In a coil inserting tool, 24 blades stand in a circle on a sliding holder. They travel with the coils for part of the stroke and then have to stop dead. Design the part on the holder's rear end that stops them.

- Travel: 70 mm, both ends positive.
- The fixed guides round the blades have 24 tongues, each 6.4 wide, with their inner faces at radius 40. The tongues are cut back to radius 41.2 over a length of 80 mm; the two ends of that cut are the stops.
- The holder's rear face is flush with the blades' ends, which reach from radius 32 to 41. It has four M4 threads, 10 deep, on a radius of 29.
- Spacers of 48.1 diameter slide through the holder and through this part.
- Worst case, the wire drags the blades forward with the full insertion force of 6 kN.
- Indoors, wiped and kept dry. One in each of 60 tools a year.

The stops are 80 mm apart and the blades travel 70, so the part between them is 10 mm thick. I make it a plain ring, turned from C45 bar.

Its outside is 82. That runs 0.2 mm clear in the cut-back length and overlaps the tongues by 1 mm at each stop. After the 0.2 chamfer, about 0.75 x 6.4 x 24 = 115 mm2 touches, so 6 kN gives 52 MPa. All 24 tongues share it, which keeps the ring from tilting.

When the blades are dragged forward, the holder pulls on the ring through its screws. Four M4 carry 6,000 / (4 x 8.8) = 170 MPa, within a high-strength cap screw. Their heads are sunk 5 mm, which leaves 5 mm of ring under them and 7 mm of screw in the holder. The counterbores come within 0.9 mm of the bore.

The bore is 48.2, so the spacers slide through with 0.1 mm of play, provided that the ring is in line with the holder. The screws alone don't see to that: in their 4.5 mm holes the ring can sit 0.25 mm off centre, and the spacers would jam. So push a spacer through both parts before tightening the screws.

The part in build123d (millimetres):

```python
"""Stop ring."""

import math
from build123d import *

Z = Vector(0, 0, 1)
ADD = Mode.ADD
CUT = Mode.SUBTRACT


def sin(angle):
    return math.sin(math.radians(angle))


def cos(angle):
    return math.cos(math.radians(angle))


def polar(r, angle, centre=(0, 0)):
    return centre[0] + r * cos(angle), centre[1] + r * sin(angle)


def ring(r, count, start=0, centre=(0, 0)):
    return [polar(r, start + 360 * k / count, centre) for k in range(count)]


def level(points, z):
    return [(x, y, z) for x, y in points]


def spot(point, way=Z, across=None):
    """A place whose z points that way, and whose x points across."""
    return Location(Plane(point, x_dir=across, z_dir=way))


CLEAR = {3: 3.4, 4: 4.5, 5: 5.5, 6: 6.6, 8: 9, 10: 11, 12: 13.5}
COUNTERBORE = {3: 6, 4: 8, 5: 9.5, 6: 11, 8: 14, 10: 17, 12: 19}
BLADE_LIP = 41
HOLDER_BORE = 48.2
STOP_RING_T = 10
STOP_RING_SCREWS = ring(29, 4, 45)


def sketch(corners):
    """A face through (x, y) or (x, y, radius) corners."""
    with BuildSketch(mode=Mode.PRIVATE) as face:
        Polygon(*[c[:2] for c in corners], align=None)
        for x, y, radius in (c for c in corners if len(c) > 2 and c[2]):
            fillet(face.vertices().sort_by_distance((x, y, 0))[0], radius)
    return face.sketch


def turned(profile, place=Location(), mode=ADD):
    """Revolves (radius, z) corners about the z axis of the place."""
    revolve(place * (Plane.XZ * sketch(profile)), Axis(place.position, place.z_axis.direction), mode=mode)


def barrel(d, start, end, edge=0.5, hole=0):
    """A round on the z axis with chamfered ends."""
    r = d / 2
    turned([(hole / 2, start), (r - edge, start), (r, start + edge), (r, end - edge), (r - edge, end), (hole / 2, end)])


def peg(d, points, way, length, mode=ADD):
    with Locations(*[spot(p, way) for p in points]):
        Cylinder(d / 2, length, align=(Align.CENTER, Align.CENTER, Align.MIN), mode=mode)


def drill(d, points, way, depth):
    peg(d, points, way, depth, CUT)


def sink(m, points, way, through, depth=0):
    """Counterbored clearance holes for cap screws."""
    drill(CLEAR[m], points, way, through)
    drill(COUNTERBORE[m], points, way, depth or m + 1)


with BuildPart() as stop:
    barrel(2 * BLADE_LIP, 0, STOP_RING_T, 0.2, HOLDER_BORE)
    sink(4, level(STOP_RING_SCREWS, 0), Z, STOP_RING_T)

result = stop.part
```
